Each phase of a 100 A, 208 V socket needs a contact that joins the plug's 10 mm pin to a 25 to 70 mm² copper conductor, 30,000 a year. From its mouth, the pin reaches 34 mm deep, the front carrier leaves a 16.4 mm bore and stops forward pull at 54 mm with rib ends 8.7 to 11 mm from the axis, and behind them the rear carrier's well tapers from 22.2 to 21.7 mm, with its floor at 84.3 mm and on it a pad 4.7 mm high, 9.2 mm from the axis. A steel spring band, 12 mm wide on a 14 mm seat, starts 3 mm behind the mouth, two M10x12 screws at 10 N m clamp the wire from a slot 90° clockwise of the pad, seen from the mouth, and plugging loads the warm contact with 80 N either way.

Pin and conductor lie in line, so one turned brass body can be both socket and terminal. C360 cuts freely, which suits 30,000 a year from bar, and it is nickel plated.

The 10.1 mm pin bore is slit 45 mm deep into four long fingers. Warm brass relaxes, so the steel band, in a shallow groove, keeps them closed on the pin. The smallest section lies under that band: 14 mm outside and 10.1 inside, less four 1 mm slits, is 66 mm², or 1.5 A/mm² at 100 A.

The 22 mm rear end gives the carrier's ribs a shoulder, and its taper fits the well, which takes the screws' torque. Strands of 70 mm² at about 75% fill measure 10.9 mm, so the wire bore is 11.5. It sits 1 mm off centre, which leaves the screws about 6 mm of wall to thread. A flat meets the pad and keeps the screws at their slot.

CAD program (CadQuery, mm):

```python
"""Phase sleeve, standing on its terminal's end at 0 with its mouth up at 84.

Levels (_Z) run from the socket's mouth, 41 in front of the sleeve's, and are negative toward the terminal.
"""

import cadquery as cq
from math import radians, tan

DRAFT, FLOAT = 0.55, 0.3
SEAT_Z = -89
PLATE_THICK = 3
JOINT_Z = SEAT_Z - PLATE_THICK
SHOULDER_Z = JOINT_Z - PLATE_THICK
PHASE_TIP_Z = -41  # 6.5 beyond the reach of the IEC 61032 test finger
PHASE_BORE = 10.1
PIN_FLOOR_Z = -88
PHASE_D = 15
SLIT_WIDTH = 1
SLIT_DEPTH = 45
LEAD_IN = 0.6
TERMINAL_D, TERMINAL_END_D, TERMINAL_LENGTH, TERMINAL_CHAMFER = 22, 21.4, 30, 1
FLAT_DEPTH = 2
FLAT_LENGTH = 5
WIRE_BORE, WIRE_DEPTH, WIRE_OFFSET, WIRE_LEAD_IN = 11.5, 27, 1, 0.75  # 4 to 2/0 AWG, or 25 to 70 mm2, to IEC 60309-1
TERMINAL_THREAD = 10
TERMINAL_SCREWS = (8.5, 21)
PHASE_BAND = (14, 0.6, 12, 25)
BAND_LIP = 0.2
BAND_SETBACK = 3
NOSE_LENGTH = 2
TERMINAL_Z = SHOULDER_Z - TERMINAL_LENGTH
POWER_TERMINAL = WIRE_BORE, WIRE_DEPTH, WIRE_OFFSET, TERMINAL_THREAD, TERMINAL_SCREWS, 0


def lean(length, angle=DRAFT):
    return abs(length) * tan(radians(angle))


def profile(*points):
    """A half section of (radius, level) corners."""
    return cq.Workplane("XZ").polyline(points).close()


def turned(*points):
    return profile(*points).revolve(360, (0, 0, 0), (0, 1, 0))


def power_sleeve(diameter, bore, tip_z, band):
    """The sizes of a power sleeve. Its outline runs from the nose, which starts the free band, to the terminal's end at 0."""
    (seat_d, _, width, _), length, r, terminal_r = band, tip_z - TERMINAL_Z, diameter / 2, TERMINAL_D / 2
    lip_r, end_r, under_band = seat_d / 2 + BAND_LIP, TERMINAL_END_D / 2, length - BAND_SETBACK - width / 2
    outline = [(lip_r - 1, length), (lip_r, length - NOSE_LENGTH), (lip_r, under_band), (r, under_band - 1), (r, TERMINAL_LENGTH),
               (terminal_r, TERMINAL_LENGTH), (end_r, TERMINAL_CHAMFER), (end_r - TERMINAL_CHAMFER, 0)]
    return outline, (bore, tip_z - PIN_FLOOR_Z, LEAD_IN), SLIT_DEPTH, band, POWER_TERMINAL


PHASE_SLEEVE = power_sleeve(PHASE_D, PHASE_BORE, PHASE_TIP_Z, PHASE_BAND)


def sleeve(outline, pin_bore, slit, band, terminal):
    """A pin bore slit into four fingers with a seat for their band, and behind it an offset wire bore with tapped cross holes and a flat."""
    (bore, depth, lead_in), (seat_d, _, width, _) = pin_bore, band
    wire_bore, wire_depth, wire_offset, thread, screws, past = terminal
    length, r, wire_r = outline[0][1], bore / 2, wire_bore / 2
    floor, top, bottom = length - depth, length - BAND_SETBACK + FLOAT, length - BAND_SETBACK - width - FLOAT

    body = turned(*outline, (0, 0), (0, floor - 0.5 - lean(r - 0.1, 20)), (r - 0.1, floor - 0.5), (r - 0.1, floor), (r, floor),
                  (r, length - lead_in), (r + lead_in, length))
    seat = turned((seat_d / 2, top), (seat_d, top), (seat_d, bottom), (seat_d / 2, bottom))
    slot = cq.Workplane("XY", origin=(0, 0, length)).rect(TERMINAL_D, SLIT_WIDTH).extrude(-slit)
    wire = turned((0, 0), (wire_r + WIRE_LEAD_IN, 0), (wire_r, WIRE_LEAD_IN), (wire_r, wire_depth),
                  (0, wire_depth + lean(wire_r, 31))).translate((-wire_offset, 0, 0))
    cross_holes = (
        cq.Workplane("YZ", origin=(-wire_offset - past, 0, 0))
        .pushPoints([(0, z) for z in screws])
        .circle(thread / 2)
        .extrude(TERMINAL_D)
    )
    flat = cq.Workplane("XY", origin=(0, max(outline)[0], 0)).rect(TERMINAL_D, 2 * FLAT_DEPTH).extrude(FLAT_LENGTH)

    return (
        body.cut(seat)
        .cut(slot)
        .cut(slot.rotate((0, 0, 0), (0, 0, 1), 90))
        .cut(wire)
        .cut(cross_holes)
        .cut(flat)
    )


result = sleeve(*PHASE_SLEEVE)
```
